A sprung rear axle is kept central under a patrol robot by a rod that lies across the vehicle, and this part ties the rod's fixed end to the frame. The rod's 14 mm wide ball sits on an M10 bolt, behind a 7 mm spacer, with its centre 148 mm below the underside of a 30 mm square steel cross tube; the frame's side rail begins 25 mm outboard of the bolt. A sideways slide into a kerb puts up to 1,200 N along the rod in either direction, in mud and road salt, and one is fitted to each of 150 robots a year.

The force acts across the robot, 148 mm below the frame, so this is a cantilever that bends in its own plane. A plate standing across the robot is deep in just that direction.

It widens from 32 mm at the eye to 48 mm at the weld, which is as far as the side rail allows with 1 mm to spare on that side. The moment there is 1,200 × 148 = 178 N m. With 6 mm of thickness that gives 178,000 / 2,304 mm³ = 77 MPa, about a third of S235's yield.

The ball lies 17 mm from the plate's middle, so the plate is also twisted, by 20 N m. That is a reason to make the plate no thinner.

The outline is laser-cut and welded under the cross tube. The 10.2 mm hole is drilled, for a close fit on the bolt.

The model, in FreeCAD:

```python
"""Lateral hanger."""

import FreeCAD as App
import Part
from FreeCAD import Vector

CLEAR = {3: 3.4, 4: 4.5, 5: 5.5, 6: 6.6, 8: 9, 10: 10.2, 12: 13}
TUBE = 30
RAIL_Y = 140
RAIL_LOW = 420
RAIL_IN = RAIL_Y - TUBE / 2
LUG_T = 6
PANHARD = 200
PANHARD_Z = 272


def hanger(reach, root, foot):
    """A lug from a root of this width down to an M10 eye at the origin."""
    corners = [(-foot, -16), (foot, -16), (root / 2, reach), (-root / 2, reach)]
    outline = Part.makePolygon([Vector(x, y, 0) for x, y in corners + corners[:1]])
    body = Part.Face(outline).extrude(Vector(0, 0, LUG_T))
    # the two upright edges at the foot
    upright = [e for e in body.Edges
               if abs(e.CenterOfMass.z - LUG_T / 2) < 1e-6 and e.CenterOfMass.y < 0]
    body = body.makeFillet(12, upright)
    return body.cut(Part.makeCylinder(CLEAR[10] / 2, LUG_T))


lug = hanger(RAIL_LOW - PANHARD_Z, 2 * (RAIL_IN - PANHARD / 2) - 2, 16)

result = lug
Part.show(result)
```
